Two hydraulic cylinders that close the delimbing knives of a harvester head pass forward through windows in an upright back plate, and their rear eyes need an anchorage behind it, made of a pair of these parts, one above and one below the eyes. From the back plate's rear face and the head's centre plane, the 35 mm pins stand 120 mm behind and 170 mm to each side, the eyes are 48 mm high, the pins clamp 90 mm over all, and the windows begin 110 mm from the centre plane. Each cylinder pushes with 94 kN and pulls with 69 kN, half of it on each of the pair; 120 parts a year.

Between the windows only 220 of back plate is left to weld to, yet the pins stand 340 apart. The plate is therefore a T: a foot 210 wide, and an arm to each side that carries a pin.

The clamped length of 90 less the eye of 48 leaves 21 on each side, so the plate is 20 thick with 1 of play. An arm is 73 deep at its root, 65 inward of the pin: 47,000 × 65 / (20 × 73² / 6) = 172 MPa, against 345 for S355 of this thickness. A radius of 12 fills the inner corner, where this stress peaks. Around each pin the rim is 17.5 wide, and the seat bears 47,000 / (35 × 20) = 67 MPa.

The outline is laser cut. The pin seats are bored through both plates after welding, so that they line up. Three small holes hold the plate on the mill's table.

The model, in CadQuery:

```python
"""Anchor plate. Holds the rear eyes of the upper knives' cylinders

x runs forward and is 0 at 20 in front of the back plate's rear face; y counts from the head's centre plane, z from the plate's underside.
"""

from math import asin, atan2, cos, hypot, pi, sin
import cadquery as cq

EYE_PIN = 35
TOOLING = 6.6  # holes by which wide plates are screwed to the mill's table
BACK_X = -20
DECK = 20
UPPER_ANCHOR = (-140, 170)
ANCHOR_TOOLING = [(-150, -100), (-150, 100), (-50, 0)]

x, y = UPPER_ANCHOR
eye_r = 35
neck_x, neck_y = x + 38, 105

# where the line from the neck's corner touches the eye's round
way = atan2(y - neck_y, x - neck_x) - asin(eye_r / hypot(x - neck_x, y - neck_y))
touch_x = x + eye_r * cos(way - pi / 2)
touch_y = y + eye_r * sin(way - pi / 2)

plate = (
    cq.Workplane("XY")
    .moveTo(BACK_X, -neck_y)
    .lineTo(BACK_X, neck_y)
    .lineTo(neck_x, neck_y)
    .lineTo(touch_x, touch_y)
    .threePointArc((x, y + eye_r), (x - eye_r, y))
    .lineTo(x - eye_r, -y)
    .threePointArc((x, -y - eye_r), (touch_x, -touch_y))
    .lineTo(neck_x, -neck_y)
    .close()
    .extrude(DECK)
    .edges("|Z")
    .edges(cq.selectors.BoxSelector((neck_x - 1, -neck_y - 1, 0), (neck_x + 1, neck_y + 1, DECK)))
    .fillet(12)
    .faces(">Z")
    .workplane(origin=(0, 0, DECK))
    .pushPoints([(x, -y), (x, y)])
    .hole(EYE_PIN)
    .pushPoints(ANCHOR_TOOLING)
    .hole(TOOLING)
)

result = plate
```
